- Frames the front and top left edge of the open corner bay in which users put their samples. Hands brush past it all day.
- Datum: the table, under the instrument's middle; x right, y to the rear, z up.
- The front cover, 4 mm thick, ends on a curve seen from the front: x = 146 at z = 459, 123 at 527, 102 from 655 upward and over the top. This piece is bonded to it.
- The cover's outer skin, which this piece continues: the front is curved in height with a radius of 2100 mm and is furthest out at y = -320, z = 365. The top is a dome of radius 2400 mm about an upright line at x = -90, y = -50, where it would reach z = 702. An edge radius of 30 mm joins the two.
- The bay's opening begins at x = 170 at z = 455, 143 at 565 and 125 at 710.
- A sill ends at z = 460 below. Over the top, another frame piece, on a cover that is taken off separately, begins at y = -110.
- The bay's side wall is bonded under this piece, 22 mm below the outer skin.
- 120 a year.

It is a curved strip that climbs the front and bends over the top, in a box of about 80 x 210 x 230 mm. Nearly every face follows a domed skin or a curved seam. Sintered in PA12, then filled and painted, it needs no tool.

The visible strip leaves a 2 mm seam to the cover up the front, which narrows to about 1.3 mm over the top, and is about 21 mm wide at its foot. It reaches 22 mm into the bay, which hides the covers' cut edges and gives the side wall a face to bond to. The rim toward the opening is rounded by 2.5 mm for the hands.

A lip runs 12 mm behind the cover's edge for the adhesive. It starts 4.1 mm under the skin, for the cover and a glue line, and is 3.9 mm thick. It begins 8 mm above the sill.

The strip starts 1 mm over the sill and ends at y = -110.5, half a millimetre before the next frame piece, so the other cover lifts off without touching it.

The model, in build123d:

```python
"""Bay front frame. The result keeps the brief's origin, but is turned 20 degrees about the x axis, its top toward the front, as it is sintered."""

import functools
import math
from build123d import *

UP = (0, 0, 1)
EAST = (1, 0, 0)
WEST = (-1, 0, 0)
SOUTH = (0, -1, 0)
BOND = 0.1  # glue line


def block(x0, x1, y0, y1, z0, z1, mode=Mode.ADD):
    with Locations((x0, y0, z0)):
        Box(x1 - x0, y1 - y0, z1 - z0, align=Align.MIN, mode=mode)


WALL, SEAM = 4, 2  # formed covers, and the gap between two
FRONT, REAR, RIGHT, HEIGHT = -320, 320, 355, 700
DOCK = -355
CORNER = 130  # plan radius of the front right corner
CORNER_X, CORNER_Y = RIGHT - CORNER, FRONT + CORNER
SIDE_BOW = 6000  # plan radius of the right side
BELLY_Z, BELLY_R = 365, 2100  # front and side bulge furthest here
KNEE_Z = 80  # below this the body turns inward
TUCK_Z, TUCK_FRONT, TUCK_RIGHT, TUCK_CORNER = 28, -290, 298, 88  # height, front, right side and corner radius where the inward turn below KNEE_Z ends
CROWN_R, CROWN_X, CROWN_Y, CROWN_Z, BROW_R = 2400, -90, -50, 702, 30  # the domed top and its edge
SILL_Z = 460
HUMP_Y = -84
SHIELD_TIP_Z = 274
GREY_FRONT = [(314, SHIELD_TIP_Z), (278, 286), (234, 316), (194, 358), (165, 405), (146, 459), (123, 527), (108, 598), (102, 655), (102, 710)]  # x, z
GREY_SIDE = [(-284, SHIELD_TIP_Z), (-262, 281), (-234, 306), (-197, 352), (-162, 405), (-134, 460), (-107, 541), (-88, 625), (HUMP_Y, 665), (HUMP_Y, 710)]  # y, z
JAMB_FRONT = [(170, 455), (143, 565), (125, 710)]  # x, z of the bay's opening
JAMB_SIDE = [(-155, 455), (-127, 555), (-106, 710)]  # y, z
REVEAL = 22
LIP = 12
LIP_T = 8
JAMB_R = 2.5  # the rounded rim of the bay's frame and sill
DOOR_Y = -100
FRAME_SLANT = 20  # the two halves of the bay's frame are sintered at this slant


def inset(z):
    """How far front and side stand back from the belly at height z."""
    return BELLY_R - math.sqrt(BELLY_R**2 - (z - BELLY_Z) ** 2)


def levels(w):
    """Front, right, corner radius, bow and height of the tuck and of the knee, w under the surface."""
    knee = KNEE_Z + 0.33 * w
    back = w + inset(knee)
    return (TUCK_FRONT + 1.02 * w, TUCK_RIGHT - 1.25 * w, TUCK_CORNER - w, (8 + 0.8 * w) * SIDE_BOW, TUCK_Z), (FRONT + back, RIGHT - back, CORNER - back, SIDE_BOW - back, knee)


def plan(front, right, corner, bow, z):
    turn = math.asin((REAR + 60 - front - corner) / bow)
    side = [(right - bow * (1 - math.cos(a)), front + corner + bow * math.sin(a)) for a in (0, turn / 2, turn)]
    with BuildSketch(Plane.XY.offset(z)) as level:
        with BuildLine():
            Polyline(side[2], (DOCK - 40, side[2][1]), (DOCK - 40, front), (right - corner, front))
            RadiusArc((right - corner, front), side[0], -corner)
            ThreePointArc(*side)
        make_face()
    return level.sketch


@functools.cache
def dome(w):
    """The bulging body with its domed top, w under the surface."""
    tuck, knee = levels(w)
    r, low, high = CORNER - w, knee[4], HEIGHT + 20
    with BuildSketch() as section:
        with BuildLine():
            ThreePointArc((r - inset(low), low), (r, BELLY_Z), (r - inset(high), high))
            Polyline((r - inset(high), high), (0, high), (0, low), (r - inset(low), low))
        make_face()
    front = Plane((CORNER_X, CORNER_Y, 0), x_dir=SOUTH, z_dir=WEST) * section.sketch
    side = Plane((CORNER_X, CORNER_Y, 0), x_dir=EAST, z_dir=SOUTH) * section.sketch
    with BuildPart() as body:
        extrude(front, amount=CORNER_X - DOCK + 40)
        revolve(front, Axis((CORNER_X, CORNER_Y, 0), UP), 90)
        revolve(side, Axis((RIGHT - SIDE_BOW, CORNER_Y, 0), UP), 6)
        block(DOCK - 40, CORNER_X, CORNER_Y, REAR + 90, low, high)
        loft([plan(*tuck), plan(*knee)], ruled=True)
        split(bisect_by=Plane.XZ.offset(-REAR - 30))
        with Locations((CROWN_X, CROWN_Y, CROWN_Z - CROWN_R)):
            Sphere(CROWN_R - w, rotation=(0, 90, 0), mode=Mode.INTERSECT)
        fillet([e for e in body.faces().filter_by(GeomType.SPHERE).edges() if e.center().X > DOCK - 30 and e.center().Y < REAR + 20], BROW_R - w)
    return body.part


def beyond(curve, far):
    """All that lies between a curve and the upright line at far."""
    with BuildSketch() as region:
        with BuildLine():
            Spline(*curve)
            Polyline(curve[-1], (far, curve[-1][1]), (far, curve[0][1]), curve[0])
        make_face()
    return region.sketch


def corner_zone(front, side):
    """The part of the front right corner that two curves bound, one seen from the front and one from the right."""
    with BuildPart() as zone:
        extrude(Plane.XZ * beyond(front, RIGHT + 30), amount=400, both=True)
        extrude(Plane.YZ * beyond(side, FRONT - 30), amount=400, both=True, mode=Mode.INTERSECT)
    return zone.part


@functools.cache
def grey_zone(gap=SEAM):
    """The grey pieces' share of the corner, gap inside the white covers' edges."""
    def moved(curve, way):
        return [(u + way * gap * min((z - SHIELD_TIP_Z) / 90, 1) ** 0.5, z + gap * max(1 - (z - SHIELD_TIP_Z) / 110, 0)) for u, z in curve]
    return corner_zone(moved(GREY_FRONT, 1), moved(GREY_SIDE, -1))


def drawn_on(plane, shape):
    """A piece that stands aslant in the product, about its own axes."""
    with BuildPart() as piece:
        add(shape.transform_shape(plane.forward_transform))
    return piece.part


@functools.cache
def bay_frame():
    """The grey frame round the bay, with the lips by which it is bonded behind the covers."""
    with BuildPart() as lips:
        add(grey_zone(-LIP))
        add(dome(WALL + BOND), mode=Mode.INTERSECT)
        add(dome(LIP_T), mode=Mode.SUBTRACT)
        block(0, RIGHT, FRONT, 0, 0, SILL_Z + 8, Mode.SUBTRACT)
        add(corner_zone(JAMB_FRONT, JAMB_SIDE), mode=Mode.SUBTRACT)
    with BuildPart() as opened:
        add(dome(0))
        add(corner_zone(JAMB_FRONT, JAMB_SIDE), mode=Mode.SUBTRACT)
        fillet([e for e in opened.edges(Select.NEW) if e.center().Z > SILL_Z], JAMB_R)
    with BuildPart() as door_way:
        block(0, RIGHT, DOOR_Y - 1, 0, SILL_Z, HEIGHT)
        add(dome(LIP_T), mode=Mode.INTERSECT)
    with BuildPart() as ring:
        add(grey_zone())
        block(0, RIGHT + 30, FRONT - 30, 0, 0, SILL_Z + 1, Mode.SUBTRACT)
        add(opened.part, mode=Mode.INTERSECT)
        add(dome(REVEAL), mode=Mode.SUBTRACT)
        add(door_way.part, mode=Mode.SUBTRACT)
        add(lips.part)
    return ring.part


FRONT_FRAME = Plane.XY.rotated((-FRAME_SLANT, 0, 0))

with BuildPart() as piece:
    add(bay_frame())
    block(0, 200, FRONT - 10, JAMB_SIDE[2][0] - 4.5, SILL_Z, HEIGHT, Mode.INTERSECT)

result = drawn_on(FRONT_FRAME, piece.part)
```
